Toothed belts move the axes of a dispensing machine. At the far end each belt turns round an idler on a 608 ball bearing, and this part carries that bearing on a flat bracket.

- Bearing: 8 mm bore, 7 mm wide; inner ring 12.5 mm outside, outer ring from 13.1 mm.
- Datum: the bracket's face. The bearing's middle lies 8.0 mm from it. The idler is 14 mm wide about the same middle and must not rub.
- The bracket has an M5 thread on the axis; the screw's head is 9.5 mm across.
- The inner ring must be held fast while the outer ring turns.
- Load: up to 200 N in each of the belt's two strands, 400 N in all, square to the axis.
- 450 a year.

The pin sticks out from the bracket, and if it tilts, the belt climbs toward a flange. That speaks for steel, which bends a third as much as aluminium. At the journal's root, 3.5 mm from the load, C45 sees 400 x 3.5 / 40 = 35 MPa.

A 4.5 mm collar brings the bearing's middle to 8.0 mm and leaves 1 mm between idler and bracket. It is 11.5 mm across, so it touches the inner ring only.

The journal is 7.98 mm, a close sliding fit. At 6.8 mm it is 0.2 mm shorter than the ring, so the screw's head clamps the ring itself against the collar. The bore is 5.3 mm, and the end has a 0.3 mm lead-in. The pin is turned from bar, parted off, faced and blackened.

The part in OpenSCAD (millimetres):

```openscad
// Idler pin.

$fn = 96;

IDLER_COLLAR = 4.5;
BEARING_608 = [8, 12.5, 22, 7];
BUSH_BORE = 5.3;

// A pin for an M5 screw: a collar, and a journal of 8 with a lead-in.
module bush(collar, journal, length) {
    bore = BUSH_BORE / 2;
    rotate_extrude()
        polygon([
            [bore, 0],
            [5.75, 0],
            [5.75, collar],
            [journal / 2, collar],
            [journal / 2, collar + length - 0.3],
            [journal / 2 - 0.3, collar + length],
            [bore, collar + length]
        ]);
}

bush(IDLER_COLLAR, BEARING_608[0] - 0.02, BEARING_608[3] - 0.2);
```
